Over the flat end face of a rack bracket, in a space 6 mm deep and 88.9 mm high, goes a cover that also carries the rack latch. From the slide's centre line and back, two rack pins with 3.5 mm tails come through 6.9 and 51.35 mm up and 9.5 mm outboard, an M5 standoff 7.1 mm across stands 20.5 mm down and 8.3 mm outboard, and the server's own latch needs a hooked opening at the centre line, within 9 × 10 mm; the rack latch, 17 mm wide, turns 27.5 mm up on a 2 mm pin, 3.8 mm outboard and 1.6 mm in front of the bracket, which has a 20 mm wide window there. A stopped server pulls that pin towards the bracket with 300 N; 200,000 of this hand are needed a year.

The pull on the latch presses the cover onto its bracket instead of off it, so thin sheet will do. The cover is a shallow box, 86 mm high and 5.2 mm deep, of 1.0 mm DC01 from a progressive die, zinc plated. Its rims rest on the bracket and the rack pins' tails hold it.

The face is cut away in front of the latch, and two ears are folded back there, 17.6 mm apart inside. Each takes 150 N on a 2 mm pin, a bearing stress of 75 MPa. Ending at the rims, they would leave 0.55 mm of metal behind the pin's hole. They run 1 mm further, into the bracket's window, and have 1.55 mm.

Notches through the bends beside the latch relieve the folds. The standoff has a clear hole of 8.6 mm, so the cover needn't line up with its thread.

The model, in CadQuery:

```python
"""End cover right. Shallow box over a bracket's face; two ears carry the latch.

X runs up from the slide's centre line, Y from the cover's front to the bracket, Z inboard from the slide's back.
"""

import math

import cadquery as cq

RAIL_Z = 15.2
FIT = 0.1
PLAY = 0.2
FACE_Y = 5.2
FACE_LOW = -RAIL_Z
BOTTOM_X = -29
TOP_X = 57
RACK_PINS, RACK_PIN_Z = (6.9, 6.9 + 44.45), -9.5
INSERT_AT = (-20.5, -8.3)
INSERT_CLEAR = 8.6
COVER_T, COVER_R, COVER_TOP, COVER_NOTCH = 1, 0.5, -1.2, (14.7, 5, 5.2)
TAIL_D = 3.5
STRIKE_WINDOW = ((0.3, 0), (0.3, -4.7), (-3, -4.7), (-4, -6.5), (-2.5, -9), (2.5, -10), (4.3, -7), (4.3, -4.7), (2.7, -4.7), (2.7, 0))
LATCH_X = 27.5
PIVOT_Y = 3.6
PIVOT_Z = -3.8
PIVOT_D = 2
LATCH_W = 17
LATCH_PLAY = 0.3
HOOK_FRONT = -1.9

bend, ear_x = COVER_R + COVER_T, LATCH_W / 2 + LATCH_PLAY
low, high = FACE_LOW + bend, COVER_TOP - bend
notch_x, notch_w, notch_h = COVER_NOTCH


def flange(x, hand, height):
    """Bent flange: leaves the face at x towards hand and turns to +Y."""
    s = math.sqrt(0.5)
    return (
        cq.Workplane("XY", origin=(x, 0, low + 1))
        .moveTo(0, 0)
        .threePointArc((hand * bend * s, bend - bend * s), (hand * bend, bend))
        .lineTo(hand * bend, FACE_Y)
        .lineTo(hand * COVER_R, FACE_Y)
        .lineTo(hand * COVER_R, bend)
        .threePointArc((hand * COVER_R * s, bend - COVER_R * s), (0, COVER_T))
        .close()
        .extrude(height)
    )


# face with its inboard and outboard flanges
length = TOP_X - BOTTOM_X - 2 * bend
inside = (
    cq.Workplane("XY", origin=(BOTTOM_X + bend, COVER_T, FACE_LOW + COVER_T))
    .box(length, FACE_Y, COVER_TOP - FACE_LOW - 2 * COVER_T, centered=False)
    .edges("|X and <Y")
    .fillet(COVER_R)
)
cover = (
    cq.Workplane("XY", origin=(BOTTOM_X + bend, 0, FACE_LOW))
    .box(length, FACE_Y, COVER_TOP - FACE_LOW, centered=False)
    .edges("|X and <Y")
    .fillet(bend)
    .cut(inside)
)

# no inboard flange beside the latch; the face runs on to the edge instead
beside = cq.Workplane("XY", origin=(LATCH_X, 0, high))
cover = cover.cut(beside.box(2 * notch_x, 2 * FACE_Y, 2 * bend, centered=(True, True, False)))
cover = cover.union(beside.box(2 * notch_x, COVER_T, bend, centered=(True, False, False)))
cover = cover.cut(
    cq.Workplane("XY", origin=(LATCH_X, 0, 0)).box(2 * (ear_x + bend), 2 * (PIVOT_Y + HOOK_FRONT + 3 * PLAY), 40)
)

# end flanges
cover = cover.union(flange(BOTTOM_X + bend, -1, high - low - 2))
cover = cover.union(flange(TOP_X - bend, 1, high - low - 2))

# ears: they reach into the bracket's window round the pivot
for hand in (1, -1):
    cover = cover.union(flange(LATCH_X - hand * (ear_x + bend), hand, COVER_TOP - low - 1))
    cover = cover.union(
        cq.Workplane("XY", origin=(LATCH_X + hand * (ear_x + COVER_T / 2), FACE_Y, 2 * PIVOT_Z - COVER_TOP))
        .box(COVER_T, 1, 2 * (COVER_TOP - PIVOT_Z), centered=(True, False, False))
    )
cover = cover.cut(
    cq.Workplane("YZ", origin=(LATCH_X, PIVOT_Y, PIVOT_Z))
    .circle((PIVOT_D + FIT) / 2)
    .extrude(ear_x + bend, both=True)
)

# notches through the bends
cover = cover.cut(
    cq.Workplane("XZ")
    .pushPoints([(LATCH_X + x, z) for x in (-notch_x, notch_x) for z in (COVER_TOP, FACE_LOW)])
    .rect(notch_w, notch_h)
    .extrude(-bend - 1)
    .edges("|Y")
    .fillet(1)
)
cover = cover.cut(
    cq.Workplane("XY", origin=(0, 0, COVER_TOP))
    .pushPoints([(LATCH_X + x, 0) for x in (-notch_x, notch_x)])
    .box(notch_w, 3 * FACE_Y, 2 * bend)
)

# rack pins, insert and strike window
cover = cover.cut(
    cq.Workplane("XZ")
    .pushPoints([(x, RACK_PIN_Z) for x in RACK_PINS])
    .circle((TAIL_D + FIT) / 2)
    .extrude(-FACE_Y)
)
cover = cover.cut(cq.Workplane("XZ").moveTo(*INSERT_AT).circle(INSERT_CLEAR / 2).extrude(-FACE_Y))
cover = cover.cut(cq.Workplane("XZ").polyline(STRIKE_WINDOW).close().extrude(-FACE_Y))

result = cover
```
